In a small robot arm, a servo unit swings inside a fork. Design the fork; the arm uses it at two joints, so 2,000 a year are needed.

Datum: the fork's mounting face, z toward the joint, y along the joint's axis.
- The axis is at z 55.
- At one side the servo's 20 mm disc horn faces outward at 26 mm from the middle. It has four M3 threads on a 14 mm circle and a centre screw with a 5.6 mm head, fitted last.
- At the other side a flanged bearing carries the joint: 8 mm outside, 4 mm wide, flange 9.5 x 0.9 mm. The fork's inner faces are 52 mm apart.
- The servo unit's corners sweep a 42 mm radius.
- The mounting face meets four M3 holes on a 10 mm square, centred under the axis.
- Servo stall is 1.62 N m. Both supports must be in line.

A strip of 2 mm 5052, 25 mm wide and bent twice, makes back and cheeks in one piece. The width leaves 2.5 mm of metal beyond the horn on each side, and the cheeks end in a full radius round the axis.

Both cheeks get the same holes: an 8.03 mm bore and four 3.2 mm holes on the horn's circle. On one side the bore seats the bearing, with the flange outside; on the other it lets the horn's centre screw through. The fork can therefore be fitted either way round. The two bores are reamed in line after bending, because bending would spoil their alignment, and a 0.3 mm chamfer leads the bearing in.

The horn's cheek takes the stall torque on edge: 1.62 N m on 208 mm³ is 8 MPa. The back is loaded harder, for the torque twists it between that cheek and the mounting screws. Beside the spare hole 21.6 mm of width is left, and 3 × 1,620 / (21.6 × 2²) is 56 MPa in shear, about half of the 111 MPa at which 5052-H32 yields. The inner back face lies 53 mm from the axis, so screws and nuts clear the 42 mm sweep. Two spare holes in each cheek, two in the back and a 7 mm hole at the back's middle complete it.

The part in build123d (millimetres):

```python
"""U bracket. Back on z = 0; the joint's axis runs along y. One cheek takes a horn, the other bearing F693."""

from math import cos, radians, sin
from build123d import *

SHEET = 2
BEND_R = 2
M3_CLEAR = 3.4
PIVOT_HOLE = 3.2
SQUARE = 10  # four M3 on a square join bracket to bracket
HORN_PCD = 14
LEAD_IN = 0.3
U_INSIDE, U_W, U_REACH, U_SPARE = 52, 25, 55, (18, 34)
PIVOT_D = 8
PIVOT_SEAT = PIVOT_D + 0.03  # a slip fit once it is anodised
HOLDER_LIGHT = 7


def polar(r, angle, about=(0, 0)):
    return about[0] + r * cos(radians(angle)), about[1] + r * sin(radians(angle))


def square(x=0, y=0):
    return [(x + a * SQUARE / 2, y + b * SQUARE / 2) for a in (-1, 1) for b in (-1, 1)]


def horn_holes(x=0, y=0, angles=(0, 90, 180, 270)):
    return [polar(HORN_PCD / 2, a, (x, y)) for a in angles]


def discs(places, d):
    """Round holes of one size, as a sketch."""
    with BuildSketch() as s:
        with Locations(*places):
            Circle(d / 2)
    return s.sketch


def rounded(corners):
    """A polygon of (x, y, corner radius)."""
    with BuildSketch() as s:
        with BuildLine():
            Polyline(*[c[:2] for c in corners], close=True)
        make_face()
        for x, y, r in corners:
            if r:
                fillet(s.vertices().sort_by_distance((x, y, 0))[0], r)
    return s.sketch


def bent(outside):
    """The section of a sheet whose outer face runs through these points, turning left at each bend."""
    ways = [(Vector(*b) - Vector(*a)).normalized() for a, b in zip(outside, outside[1:])]
    left = [Vector(-w.Y, w.X) * SHEET for w in ways]
    inside = [Vector(*p) + n for p, n in zip(outside, [left[0], *(a + b for a, b in zip(left, left[1:])), left[-1]])]
    ends = (0, len(outside) - 1)
    return rounded([*((*p, 0 if k in ends else BEND_R + SHEET) for k, p in enumerate(outside)),
                    *((p.X, p.Y, 0 if k in ends else BEND_R) for k, p in reversed(list(enumerate(inside))))])


CUT = Mode.SUBTRACT

half = U_INSIDE / 2 + SHEET
with BuildPart() as p:
    with BuildSketch(Plane.YZ):
        add(bent([(-half, U_REACH + U_W / 2), (-half, 0), (half, 0), (half, U_REACH + U_W / 2)]))
    extrude(amount=U_W / 2, both=True)
    with BuildSketch(Plane.XZ):
        SlotCenterToCenter(2 * U_REACH, U_W, rotation=90)
        add(discs([(0, U_REACH)], PIVOT_SEAT), mode=CUT)
        add(discs([*horn_holes(0, U_REACH), *((0, z) for z in U_SPARE)], PIVOT_HOLE), mode=CUT)
    extrude(amount=half, both=True, mode=Mode.INTERSECT)
    seats = p.edges().filter_by(GeomType.CIRCLE).filter_by(lambda e: abs(e.radius - PIVOT_SEAT / 2) < 0.001).group_by(Axis.Y)
    chamfer(seats[0] + seats[-1], LEAD_IN)
    extrude(discs([*square(), (0, -16), (0, 16)], M3_CLEAR), SHEET, mode=CUT)
    extrude(discs([(0, 0)], HOLDER_LIGHT), SHEET, mode=CUT)

result = p.part
```
